Please design the link between a fan motor's cup-shaped rotor and its shaft. The cup is drawn steel with a 3.5 mm floor and a 40.2 mm centre hole.

Take heights from the floor's inner face, positive into the cup. The shaft is ground to 20.05 mm and its seat runs from -7.5 to +20.5 mm. At +20.5 mm the inner ring of a 6204 bearing, 28.6 mm outside, needs a square stop. The outer ring, 29.2 mm inside, stands still and must not be touched. Beyond +14 mm stay within 36 mm diameter, clear of the bearing's tube and retaining ring. Drain holes in the floor begin at radius 58 mm.

The rotor and its overhung fan wheel weigh 6.6 kg, or 65 N, and turn at 1,250 rpm. With the inlet below, 50 N of air thrust adds to that along the axis. Motor torque goes from cup to wheel and bypasses this part. The magnets run 1 mm from the stator, so the cup must run true. Condensation occurs. Yearly need: 4,000.

The cup has to run true on its shaft, with the magnets only 1 mm from the stator. The hub is therefore turned from mild steel S235, welded into the drawn cup, and only then faced, bored and reamed. Distortion from the weld is cut away.

A 72 mm collar, 4 mm thick, lies against the floor's inside and braces the 3.5 mm sheet against tilting by the overhung wheel. It ends at radius 36 mm, well short of the drains. The 40 mm body passes through the floor and stands 4 mm proud, which leaves a corner for a fillet weld.

Behind the collar the hub tapers to a 27 mm nose. That is smaller than the 28.6 mm inner ring, so it stops this ring and cannot rub on the outer one.

The 20 mm bore grips the shaft over 28 mm, less the end chamfers. Being 0.05 mm tight is 0.25% of the diameter, and S235 yields at about 0.11%, so the steel round the bore gives a little and the grip has to be tested. Black paint protects the outside.

The part in build123d (millimetres):

```python
"""Hub. The inner face of the cup's floor is at z = -68.5, and +z points into the cup."""

from build123d import *

CUP_WALL = 3.5
CUP_FLOOR = -72
HUB_R, HUB_FRONT, COLLAR_R, COLLAR_T, NOSE_R, NOSE_LENGTH = 20, -76, 36, 4, 13.5, 8
SHAFT_D = 20
FRONT_BEARING = -48
CHAMFER = 0.5


def rounded(*corners):
    """A face from corners (x, y) or (x, y, radius)."""
    with BuildSketch() as face:
        Polygon(*[c[:2] for c in corners], align=None)
        for x, y, radius in (c for c in corners if len(c) == 3):
            fillet(face.vertices().sort_by_distance((x, y, 0))[0], radius)
    return face.sketch


def turned(*corners, arc=360):
    """A body of revolution from corners (r, z) or (r, z, radius)."""
    with BuildPart() as body:
        with BuildSketch(Plane.XZ):
            add(rounded(*corners))
        revolve(axis=Axis.Z, revolution_arc=arc)
    return body.part


seat = CUP_FLOOR + CUP_WALL
with BuildPart() as hub:
    add(turned((SHAFT_D / 2, HUB_FRONT), (HUB_R, HUB_FRONT), (HUB_R, seat), (COLLAR_R, seat), (COLLAR_R, seat + COLLAR_T), (HUB_R, seat + COLLAR_T),
               (NOSE_R, FRONT_BEARING - NOSE_LENGTH), (NOSE_R, FRONT_BEARING), (SHAFT_D / 2, FRONT_BEARING)))
    ends = hub.faces().sort_by(Axis.Z)
    chamfer(ends[0].edges() + ends[-1].edges(), CHAMFER)

result = hub.part
```
